Four of these hang under a gripper's deck and guide the two shafts of a sliding fork. Datum: the shaft's axis, and the deck's underside 95 mm above it.

- Shaft: 30 mm, in a linear ball bush 30 × 45 × 64.
- A wiper 30 × 40 × 5 keeps dirt out at one end.
- At the other end the bush is shut in by a plate or by two washers, on M8 screws 24 mm either side of the axis and 22 mm above it. That end face lies 35 mm from the block's dowel, measured along the shaft.
- Deck: an 8 mm dowel above the axis, and two M10 screws 22 mm to either side of it, from above.
- Load: up to about 1.6 kN up or down, with the fork sliding at 0.5 m/s.
- Both blocks on a shaft must line up.
- Damp hall. 1,600 a year.

Alignment decides this part. Two blocks share each shaft, so bore, top face and dowel hole have to agree. I mill it from 6061 bar in two set-ups, then tap and ream the top in a jig. The load is light enough for aluminium.

The block is 76 mm wide and 70 mm long, which leaves 15.5 mm of wall beside the 45 mm bore and room for the M8 threads above it. The lower corners are bevelled.

The bush goes in from the open end against a small shoulder, where the bore steps down to 40 mm for the wiper. The bush ends 0.2 mm short of the open end, so the cover doesn't press on it.

The dowel takes the sideways position. The two M10 screws only clamp, in threads 24 mm deep. In the deck's 11 mm holes they let the block turn about its dowel by 1.3° either way, so a straight 30 mm shaft goes through both blocks' bushes before the screws are tightened.

CAD program (build123d, mm):

```python
"""Bush block. The shaft's axis is z, from the wiper's end at z = 0, and y points up to the deck; DECK_Z and SHAFT_Z are heights in the gripper."""

import math
from collections import defaultdict
from typing import NamedTuple
from build123d import *

LEAD_IN = 0.8
PITCH = {3: 0.5, 4: 0.7, 5: 0.8, 6: 1, 8: 1.25, 10: 1.5, 12: 1.75, 16: 2, 20: 2.5, 24: 3}
DECK_Z = -130
DECK_T = 15
SHAFT_Z = -240
BLOCK_W = 76
BLOCK_L = 70
LINEAR_BUSH = (30, 45, 64)
SHAFT_WIPER = (30, 40, 5)
X, Y, Z = Vector(1, 0, 0), Vector(0, 1, 0), Vector(0, 0, 1)


def along(at, way, x=None):
    """A place whose z points along way."""
    way = Vector(way).normalized()
    x = Vector(x) if x is not None else Y if abs(way.X) > 0.9 else X
    return Plane(Vector(at), x - way * x.dot(way), way).location


def upward(edges):
    face = Face(Wire(edges))
    return face if face.normal_at().Z > 0 else -face


def rounded(corners):
    """A polygon of (x, y, corner radius)."""
    points, turns = [Vector(x, y) for x, y, _ in corners], []
    for k, (point, (_, _, r)) in enumerate(zip(points, corners)):
        a, b = (points[k - 1] - point).normalized(), (points[(k + 1) % len(points)] - point).normalized()
        half = math.acos(max(-1, a.dot(b))) / 2
        turns.append((point + a * r / math.tan(half), point + (a + b).normalized() * (r / math.sin(half) - r), point + b * r / math.tan(half)) if r else (point, None, point))
    return joined(turns)


def joined(turns):
    edges = []
    for k, (start, middle, end) in enumerate(turns):
        if middle is not None:
            edges.append(Edge.make_three_point_arc(start, middle, end))
        edges.append(Edge.make_line(end, turns[(k + 1) % len(turns)][0]))
    return upward(edges)


def spun(corners):
    """A profile of (r, z) or (r, z, corner radius), turned about z."""
    return Solid.revolve(Plane.XZ * rounded([(*c, 0)[:3] for c in corners]), 360, Axis.Z)


class Cut(NamedTuple):
    """A machined feature: at is its mouth, way points into the metal."""
    kind: str  # face, seat, spigot, groove, sink, spot, drill, ream or tap
    at: Vector
    way: Vector
    d: float
    depth: float
    pitch: float = 0
    cored: float = 0  # the diameter that is there before

    @property
    def core_depth(self):
        return self.depth + 3 * self.pitch

    @property
    def countersunk(self):
        return self.kind == "seat" or self.kind == "ream" and self.d > 20


def seat(at, way, d, depth, cored=0):
    return [Cut("seat", Vector(at), way, d, depth, cored=cored)]


def reamed(places, way, d, depth):
    return [Cut("ream", Vector(at), way, d, depth) for at in places]


def tapped(places, way, d, depth, pitch=0):
    return [Cut("tap", Vector(at), way, d, depth, pitch or PITCH[d]) for at in places]


def at_z(points, z):
    return [(x, y, z) for x, y in points]


def machine(cuts):
    """Takes the features out of the part that is being built."""
    tools = defaultdict(list)
    for cut in cuts:
        r, core, deep = cut.d / 2, (cut.d - cut.pitch) / 2, cut.depth
        mouth = [(0, 0), (r + LEAD_IN, 0), (r, LEAD_IN)] if cut.countersunk else [(0, 0), (r, 0)]
        profile = {"face": [(0, -deep - 1), (r, -deep - 1), (r, 0), (0, 0)],
                   **dict.fromkeys(("seat", "sink", "spot"), [*mouth, (r, deep), (0, deep)]),
                   "spigot": [(r - LEAD_IN, 0), (cut.cored / 2, 0), (cut.cored / 2, deep), (r, deep), (r, LEAD_IN)],
                   "groove": [(cut.cored / 2, 0), (r, 0), (r, deep), (cut.cored / 2, deep)],
                   **dict.fromkeys(("drill", "ream"), [*mouth, (r, deep), (0, deep + 0.6 * r)]),
                   "tap": [*mouth, (r, deep), (core, deep), (core, cut.core_depth), (0, cut.core_depth + 0.6 * core)]}[cut.kind]
        tools[cut.kind, cut.d, cut.kind == "tap" or tuple(cut.way)].append(along(cut.at, cut.way) * spun(profile))
    for alike in tools.values():
        add(alike, mode=Mode.SUBTRACT, clean=False)


DECK_UNDER = DECK_Z - DECK_T
BLOCK_SCREWS = [(-22, 0), (22, 0)]
BLOCK_DROP = DECK_UNDER - SHAFT_Z
BLOCK_OUTLINE = [(-BLOCK_W / 2, BLOCK_DROP, 0), (-BLOCK_W / 2, -20, 0), (-20, -BLOCK_W / 2, 0), (20, -BLOCK_W / 2, 0), (BLOCK_W / 2, -20, 0), (BLOCK_W / 2, BLOCK_DROP, 0)]
KEEPER_SCREWS = [(-24, 22), (24, 22)]  # their washers, or a plate, shut the bush in
BLOCK_CUTS = (seat((0, 0, BLOCK_L), -Z, LINEAR_BUSH[1], LINEAR_BUSH[2] + 0.2) + seat((0, 0, 0), Z, SHAFT_WIPER[1], 7) + tapped([(x, BLOCK_DROP, BLOCK_L / 2) for x, _ in BLOCK_SCREWS], -Y, 10, 24)
              + tapped(at_z(KEEPER_SCREWS, BLOCK_L), -Z, 8, 18) + reamed([(0, BLOCK_DROP, BLOCK_L / 2)], -Y, 8, 11))
outline = rounded(BLOCK_OUTLINE)
thickness = BLOCK_L
holes = ()
cuts = BLOCK_CUTS
windows = ()

with BuildPart() as piece:
    with BuildSketch():
        add(outline)
        for x, y, d in holes:
            with Locations((x, y)):
                Circle(d / 2, mode=Mode.SUBTRACT)
        for window in windows:
            add(window, mode=Mode.SUBTRACT)
    extrude(amount=thickness)
    machine(cuts)

result = piece.part
```
